- Free-side bearing for a tilting camera cage, on the end of a tubular yoke.
- Datum: where the tilt axis crosses the yoke tube's centreline; y along the tube, z toward the camera.
- The yoke tube is 25 mm in diameter and ends at y = 51.
- The axle turns in a 12 × 21 × 5 bearing, against a shoulder at z = 14.5. A circlip behind the bearing holds it, and needs 19 mm of room while it is spread.
- The axle's flange turns at z = 19.5. When the camera looks straight down, the end of the cage's lower bar passes at z = 18, between y = 72 and 84.
- A 4 mm camera cable comes out of the tube, 5 to 6 mm outboard of its centreline, and turns into the hollow axle. A rubber sleeve, 10 mm outside, 8 mm inside and 5 mm long, lines its hole in the housing.
- Load: 70 N across the axis at full thrust.
- 60 pieces a year.

Two bores at right angles, one for the tube and one for the bearing, make this a milled 6061 block. It is 29 mm square in section, which leaves about 2 mm round the tube and puts its face 5 mm from the turning flange and 3.5 mm from the passing bar.

The tube is bonded in a 25.2 mm socket, 26 mm deep. A 4 mm cross pin at y = 64 fixes its angle while the bond sets.

The bearing's seat is flush with the inner face. Behind it a 19 mm bore runs right through, so the circlip can be fitted from outside, and a 1 mm shoulder remains for the bearing.

A 10 mm hole, 5 mm outboard of centre, leads the cable to the axis. A 34 × 20 mm window opens the middle for threading it and saves mass. The two cheeks that remain are 4.5 mm thick and 29 deep; 70 N at 53 mm stresses them by about 3 MPa.

The part in CadQuery (millimetres):

```python
"""Pivot housing. Caps the yoke's left end; the bearing sits in its inner face."""

import cadquery as cq

TIGHT = 0.005  # a bearing seat is this much tight on the radius; each ring lies against a shoulder
WIRE_HOLE = 10
TUBE_D = 25
PIVOT_BEARING = (12, 21, 5)
CLIP_ROOM = 19  # round the pivot's DIN 471 12 x 1 circlip, for its lugs while it is spread
YOKE_END = 51
YOKE_SOCKET = 26
FRAME_PIN = (4, 28)
FITTING_W = 29
TRUNK_OUT = 6

SOCKET_D = TUBE_D + 0.2  # glue line
YOKE_PIN_Y = YOKE_END + YOKE_SOCKET / 2
WINDOW = (16, 14, 3.5)  # only the last value, the corner radius, is used here; the window is 34 x 20

half, end = FITTING_W / 2, YOKE_END + YOKE_SOCKET

window = (
    cq.Workplane("YZ", origin=(0, YOKE_END - 15, 0))
    .rect(34, 20)
    .extrude(half, both=True)
    .edges("|X")
    .fillet(WINDOW[2])
)
wire_hole = (
    cq.Workplane("XZ", origin=(0, YOKE_END, 1 - TRUNK_OUT))
    .circle(WIRE_HOLE / 2)
    .extrude(YOKE_END - 4)
)
pin_hole = (
    cq.Workplane("YZ", origin=(0, YOKE_PIN_Y, 0))
    .circle(FRAME_PIN[0] / 2)
    .extrude(half, both=True)
)

piece = (
    cq.Workplane("XY")
    .moveTo(-half, 0)
    .threePointArc((0, -half), (half, 0))
    .lineTo(half, end)
    .lineTo(-half, end)
    .close()
    .extrude(half, both=True)
    .cut(window)
)

# bearing seat, with its lead
piece = (
    piece.faces(">Z")
    .workplane(origin=(0, 0, 0))
    .hole(PIVOT_BEARING[1] - 2 * TIGHT, PIVOT_BEARING[2])
    .faces(">Z")
    .edges(cq.selectors.RadiusNthSelector(0))
    .chamfer(0.3)
)
piece = piece.faces(">Z").workplane(origin=(0, 0, 0)).hole(CLIP_ROOM)

# yoke tube socket, with its lead
piece = (
    piece.faces(">Y")
    .workplane(origin=(0, 0, 0))
    .hole(SOCKET_D, YOKE_SOCKET)
    .faces(">Y")
    .edges("%CIRCLE")
    .chamfer(0.5)
)

result = piece.cut(wire_hole).cut(pin_hole)
```
